This deck on a gantry carriage carries both drives. Datum: middle of its front edge, top face; x right, y back; mm.

- Upright carriage plate, 800 wide, 25 thick, joins the front edge; its top is 1 below the top face.
- Travel pinion, 102 across, passes through at (213,166), adjustable ±8 in y; M10 at ±86, ±45 around it.
- Lift mount: M12 at x -140/60, y 53/117; sliding on 10 mm dowels at (-90,85), (10,85).
- M8: (-355,32) (-255,32) (270,27) (360,27) (-335,265) (-265,265) (65,255) (65,280) (189,269) (237,269) (-213,73) (-213,121) (-215,217); the last takes the earth lead, on bare metal.
- M6: (120,57) (230,57) (-95,247) (15,247).
- M10 (335,147); M12 (-195,172).
- M12x1 sensors: (±375,197) (-335,171).
- Grease lines drop past the front edge, x 180-220.
- A tray runs at y 322; a rack guard passes 38 below the top face.

The lift pulls down 10.5 kN, 68 in front. Forty a year.

The joint along the front edge decides the thickness. The lift pulls 10.5 kN at 68 mm in front, a moment of 714 N m. In a 25 mm plate the screws sit 12.5 mm below the top face, so 11.5 mm from the edge they pivot on, the carriage plate's top. Six M10 share 62 kN, or 10.3 kN each. Two dowels beside them fix the position.

I laser-cut S235 to 800 x 310 mm, which stops 12 mm short of the tray. The front edge is then milled square, because it sets the deck at right angles to the carriage plate, and drilled for blind M10 threads 24 mm deep.

A 125 mm hole lets the 102 mm pinion through with room for its adjustment. A notch 40 wide and 20 deep passes the grease lines. The lift mount's dowels have reamed, tight holes here, so the mount slides on them. All service threads go right through. The plate is painted, but the threads, the dowel holes, the front edge, the faces under both drives and a spot 20 mm across round the earth screw at (-215,217) are masked and stay bare.

The model, in CadQuery:

```python
"""Top plate. The origin lies on the underside, 157 behind the front edge; x right, y back, z up."""

import math
import cadquery as cq

SHEET = 5
PITCH = {4: 0.7, 6: 1, 8: 1.25, 10: 1.5, 12: 1.75, 14: 2, 16: 2, 20: 2.5}
CORE = {4: 3.3, 6: 5, 8: 6.8, 10: 8.5, 12: 10.2, 14: 12, 16: 14, 20: 17.5}
DOWEL_D = 10
DOWEL_L = 40
DOWEL_GRIP = 0.02


def grid(dx, dy, x=0, y=0):
    """The four corners of a dx by dy pattern about (x, y)."""
    return [(x + i * dx / 2, y + j * dy / 2) for i in (-1, 1) for j in (-1, 1)]


BEAM_W = 200
BLOCK_H = 48
MODULE = 3
TOOTH_PITCH = 10
RACK = 29
RACK_PITCH_Y = RACK - MODULE
PINION_TEETH, FELT_TEETH = 30, 18
PINION_R, FELT_R = (teeth * TOOTH_PITCH / (2 * math.pi) for teeth in (PINION_TEETH, FELT_TEETH))
SEAT_T = 12
Y_SENSORS = [(-375, 40), (375, 40), (-335, 14)]  # on the top plate
Y_RACK_Y = -65  # the rack's back
JACK_SCREWS = (-24, 24)
JACK_REACH = 28
CARRIAGE_W = 800
BLOCK_SUNK = 3
CARRIAGE_BACK = -BEAM_W / 2 - SEAT_T - BLOCK_H + BLOCK_SUNK
CARRIAGE_EARTH = (-215, 60)
AIR_COUPLING = (-195, 15)
TOP_T, TOP_L = 25, 310
TOP_SCREWS, TOP_DOWELS, TOP_THREAD = (-315, -150, -50, 50, 150, 315), (-380, 380), 24
DOWEL_DEPTH = DOWEL_L / 2 + 3
NOTCH_X, NOTCH_W, NOTCH_L = 200, 40, 20  # way for the grease lines
Y_DRIVE_X, Y_DRIVE_Y, Y_DRIVE_HOLE, Y_FELT_X = 213, Y_RACK_Y + RACK_PITCH_Y + PINION_R, 125, 335
DRIVE_PLATE_W = 150
DRIVE_SCREWS = grid(172, 90)
DRIVE_JACK = (Y_DRIVE_X, Y_DRIVE_Y + DRIVE_PLATE_W / 2 + JACK_REACH)
MOUNT_X = -40
MOUNT_Y = -170
MOUNT_W = 290
MOUNT_SCREWS = grid(200, 64, y=98)
MOUNT_DOWELS = [(-50, 98), (50, 98)]
MOUNT_JACK = (MOUNT_X - MOUNT_W / 2 - JACK_REACH, -60)
SHELF_X = -305
SHELF_Y = -200
SHELF_SCREWS = [(-50, 75), (50, 75)]
PUMP_BRACKET_SCREWS = [(-45, -30), (45, -30)]
CARRIAGE_PUMP = (315, -100)
BAR_SCREWS = (-55, 55)
CARRIAGE_MANIFOLD, CARRIAGE_BOX = (175, -100), (-40, 90)
Y_TOW_X = -300
Y_TOW_Y = CARRIAGE_BACK + TOP_L - SHEET  # front face of the energy chain's tow arm
Y_TOW_SCREWS = [(-35, -40), (35, -40)]
REST_X = 65
REST_SCREWS = [(0, -50), (0, -25)]
Y_FELT_Y = Y_RACK_Y + RACK_PITCH_Y + FELT_R
TOP_TAPPED = {
    6: [(x + s, y) for x, y in (CARRIAGE_MANIFOLD, CARRIAGE_BOX) for s in BAR_SCREWS],
    8: [(px + x, py + y) for (px, py), holes in [
        (CARRIAGE_PUMP, PUMP_BRACKET_SCREWS), ((SHELF_X, SHELF_Y), SHELF_SCREWS), ((Y_TOW_X, Y_TOW_Y), Y_TOW_SCREWS), ((REST_X, Y_TOW_Y), REST_SCREWS),
        (DRIVE_JACK, [(s, 0) for s in JACK_SCREWS]), (MOUNT_JACK, [(0, s) for s in JACK_SCREWS]),
    ] for x, y in holes] + [CARRIAGE_EARTH],
    10: [(Y_DRIVE_X + x, Y_DRIVE_Y + y) for x, y in DRIVE_SCREWS] + [(Y_FELT_X, Y_FELT_Y)],
    12: [(MOUNT_X + x, MOUNT_Y + y) for x, y in MOUNT_SCREWS] + [AIR_COUPLING],
}
TOP_MOUNT_DOWELS = [(MOUNT_X + x, MOUNT_Y + y) for x, y in MOUNT_DOWELS]


def holes(body, points, d):
    """Through holes along z."""
    return body.faces(">Z").workplane(origin=(0, 0, 0)).pushPoints(points).hole(d)


def blind_hole(d, depth):
    """Cutter from the origin along y, with the drill's point."""
    return (
        cq.Workplane("XY")
        .polyline([(0, 0), (d / 2, 0), (d / 2, depth), (0, depth + 0.3 * d)])
        .close()
        .revolve(360, (0, 0), (0, 1))
    )


def blind_thread(d, depth):
    thread = cq.Workplane("XZ").circle(d / 2).extrude(-depth)
    return thread.union(blind_hole(CORE[d], depth + 3 * PITCH[d]))


notch = (
    cq.Workplane("XY")
    .box(NOTCH_W, 2 * NOTCH_L, TOP_T, centered=(True, True, False))
    .edges("|Z")
    .fillet(8)
    .translate((NOTCH_X, CARRIAGE_BACK, 0))
)
plate = (
    cq.Workplane("XY")
    .box(CARRIAGE_W, TOP_L, TOP_T, centered=(True, False, False))
    .translate((0, CARRIAGE_BACK, 0))
    .edges("|Z and >Y")
    .fillet(15)
    .cut(notch)
)
plate = holes(plate, [(Y_DRIVE_X, Y_DRIVE_Y)], Y_DRIVE_HOLE)
for d, points in TOP_TAPPED.items():
    plate = holes(plate, points, d)
plate = holes(plate, Y_SENSORS, 12)
plate = holes(plate, TOP_MOUNT_DOWELS, DOWEL_D - DOWEL_GRIP)
for cutter, stations in (
    (blind_thread(10, TOP_THREAD), TOP_SCREWS),
    (blind_hole(DOWEL_D - DOWEL_GRIP, DOWEL_DEPTH), TOP_DOWELS),
):
    for x in stations:
        plate = plate.cut(cutter.translate((x, CARRIAGE_BACK, TOP_T / 2)))

result = plate
```
